Design the main shell of a crane-hung vacuum lifter, 150 a year, for wet yards. Datum: top face under the lifting lug, x along, y across, z up.

The lug pulls 6.3 kN at x 0. Two 17.2 mm cross tubes at x ±122, z -196 take it out. The shell drops between cheeks 128 apart, over a floor at z -229, between end covers at x -309 and 208. A tank is welded in from the rear (+y), which is closed afterwards. Our brake can't close a deep, narrow U.

Top: control box 118 x 72 at x -135, M4 screws on 110 x 68; 22 mm spigot at (79, -30); 40 mm gauge at (147, 22), three M3 on a 51 circle. Both sides, M5: x -204 and -96, z -54; x -224, z -101 and -60; x 195, z -35. Rear: M12, M19, M12 at x 174, z -21, -46, -71; G1/4 at x 123, z -48.

A sheet folded to a U gives the top and both sides from one laser-cut blank with two bends. I use 3.04 mm S235. Each cross tube hands a wall 1.58 kN, which is 1,580 / (17.2 x 3.04) = 30 MPa in bearing.

The shell is 440 long and 126 wide, which leaves 1 mm to each cheek. The front wall is 226 deep. The rear flange stops at 82, so the brake can fold it and the tank can be welded through the opening below. Tube and screw positions under that line belong to the plate that closes it.

The round holes for welded parts have 0.1 mm of play at the radius, and the control box has 0.5 all round. The M5 holes at z -60 are tapped into the sheet, so they need no nuts inside. The front wall has a 15 mm notch in one end, and its lower corners are rounded to R5. Zinc plating follows welding.

CAD program (FreeCAD, mm):

```python
"""Casing. Origin on the top face, under the lug."""

import math
import FreeCAD as App
import Part
from FreeCAD import Vector

G14_CLEAR = 13.5
SHEET, SHEET_R = 3.04, 3.5
SLIP = 0.1  # play of a boss, tube or tab in its hole; the weld beads that close it are left out
M4_CLEAR, M5_CLEAR = 4.5, 5.5
LEFT, RIGHT, WIDTH, BOTTOM, TOP = -237, 203, 126, 46, 272
SEAM_Z = 190  # the brake can't close so deep a U: below this the rear wall is a plate, butt-welded and ground flush
WALL_CORNER = 5
NOTCH_END, NOTCH_Z, NOTCH_W = -222, 244.5, 15  # in the front wall's edge at the control end
PIN_X = 122
PIN_Z = 76
BUSH_D = 17.2
VALVE_X = 79
VALVE_Z = 300
VALVE_BOSS_SPIGOT = 22
BARREL_L = 50
CORE_HEX = 11
NUT_L = 12
ELBOW_FEMALE = 19
FRONT_ELBOW_Y, REAR_ELBOW_Y = -CORE_HEX - ELBOW_FEMALE, BARREL_L + NUT_L + ELBOW_FEMALE
HOSE_LEAN = 30
TEE_AT = 88
GAUGE_X = 147
GAUGE_Y = 22
GAUGE_D = 40
GAUGE_PCD = 51
GAUGE_SCREWS = [(GAUGE_PCD / 2 * math.cos(math.radians(a)), GAUGE_PCD / 2 * math.sin(math.radians(a))) for a in (90, 210, 330)]
SHELF_SCREWS = ((-204, 218), (-96, 218))
GUARD_BOLTS = ((-224, 171), (-224, 212))  # the upper ones are tapped into the walls: nuts inside would block the pump's shelf, which slides in from this end
COVER_BOLT = (195, 237)
PANEL_X = 174
FUSE_HOLE, SWITCH_HOLE, JACK_HOLE = (PANEL_X, 251, 12), (PANEL_X, 226, 19), (PANEL_X, 201, 12)
PANEL_PLAY = 0.3
BOX_X = -135
TUB_L = 118
TUB_W = 72
TUB_CORNER = 20
BOX_SCREWS = (110, 68)
DOWN_HOSE = Vector(math.sin(math.radians(HOSE_LEAN)), 0, -math.cos(math.radians(HOSE_LEAN)))
REAR_ELBOW = Vector(VALVE_X, REAR_ELBOW_Y, VALVE_Z)
TEE = REAR_ELBOW + DOWN_HOSE * TEE_AT


def rounded_block(width, bottom, top, radius):
    """A block as long as the casing, its two long upper edges rounded."""
    block = Part.makeBox(RIGHT - LEFT, width, top - bottom, Vector(LEFT, -width / 2, bottom))
    edges = [e for e in block.Edges if abs(e.CenterOfMass.z - top) < 0.01 and abs(e.CenterOfMass.y) > 1]
    return block.makeFillet(radius, edges)


def channel(width, height, thickness, radius):
    """A sheet folded to a U: the web's outside lies at z = 0, the legs point down."""
    outside = rounded_block(width, -height, 0, radius + thickness)
    inside = rounded_block(width - 2 * thickness, -height, -thickness, radius)
    return outside.cut(inside)


def tub_outline(grow):
    """The control box below its flange; the cut corners leave steel for the four screws."""
    x, y = TUB_L / 2 + grow, TUB_W / 2 + grow
    c = TUB_CORNER + grow / 2
    corners = [(x, y - c), (x - c, y), (c - x, y), (-x, y - c), (-x, c - y), (c - x, -y), (x - c, -y), (x, c - y)]
    points = [Vector(BOX_X + px, py, -2 * SHEET) for px, py in corners]
    tub = Part.Face(Part.makePolygon(points + points[:1])).extrude(Vector(0, 0, 3 * SHEET))
    upright = [e for e in tub.Edges if abs(e.Vertexes[0].Z - e.Vertexes[-1].Z) > SHEET]
    return tub.makeFillet(5 + grow, upright)


def top_hole(x, y, radius):
    return Part.makeCylinder(radius, 3 * SHEET, Vector(x, y, -2 * SHEET))


def wall_hole(x, z, radius, start=0):
    """A hole along y, from start to beyond the rear wall; z is the product's height."""
    return Part.makeCylinder(radius, WIDTH - start, Vector(x, start, z - TOP), Vector(0, 1, 0))


def wall_holes():
    """The holes that both walls have."""
    holes = [wall_hole(x, PIN_Z, BUSH_D / 2 + SLIP, -WIDTH) for x in (-PIN_X, PIN_X)]
    for x, z in (*SHELF_SCREWS, GUARD_BOLTS[0], COVER_BOLT):
        holes.append(wall_hole(x, z, M5_CLEAR / 2, -WIDTH))
    holes.append(wall_hole(*GUARD_BOLTS[1], 2.5, -WIDTH))
    return holes


def rear_wall_outline():
    return Part.makeBox(RIGHT - LEFT, WIDTH, SEAM_Z - BOTTOM, Vector(LEFT, 0, BOTTOM - TOP))


def notch():
    r = NOTCH_W / 2
    z = NOTCH_Z - TOP
    x0, x1 = LEFT - NOTCH_W, NOTCH_END - r
    a, b = Vector(x0, 0, z - r), Vector(x1, 0, z - r)
    c, d = Vector(x1, 0, z + r), Vector(x0, 0, z + r)
    outline = Part.Wire([
        Part.makeLine(a, b),
        Part.Arc(b, Vector(NOTCH_END, 0, z), c).toShape(),
        Part.makeLine(c, d),
        Part.makeLine(d, a),
    ])
    return Part.Face(outline).extrude(Vector(0, -WIDTH, 0))


casing = channel(WIDTH, TOP - BOTTOM, SHEET, SHEET_R)

# top face
holes = [tub_outline(0.5)]
for sx in (-1, 1):
    for sy in (-1, 1):
        holes.append(top_hole(BOX_X + sx * BOX_SCREWS[0] / 2, sy * BOX_SCREWS[1] / 2, M4_CLEAR / 2))
holes.append(top_hole(VALVE_X, FRONT_ELBOW_Y, VALVE_BOSS_SPIGOT / 2 + SLIP))
holes.append(top_hole(GAUGE_X, GAUGE_Y, GAUGE_D / 2 + 0.5))
for x, y in GAUGE_SCREWS:
    holes.append(top_hole(GAUGE_X + x, GAUGE_Y + y, 1.5))
casing = casing.cut(holes)

# rear wall
casing = casing.cut(rear_wall_outline())
holes = wall_holes()
for x, z, d in (FUSE_HOLE, SWITCH_HOLE, JACK_HOLE):
    holes.append(wall_hole(x, z, (d + PANEL_PLAY) / 2))
holes.append(wall_hole(TEE.x, TEE.z, G14_CLEAR / 2))
casing = casing.cut(holes)

# front wall
casing = casing.cut(notch()).removeSplitter()
corners = [e for e in casing.Edges if e.CenterOfMass.z < BOTTOM - TOP + 0.01 and e.Length < 2 * SHEET]
casing = casing.makeFillet(WALL_CORNER, corners)

result = casing
Part.show(result)
```
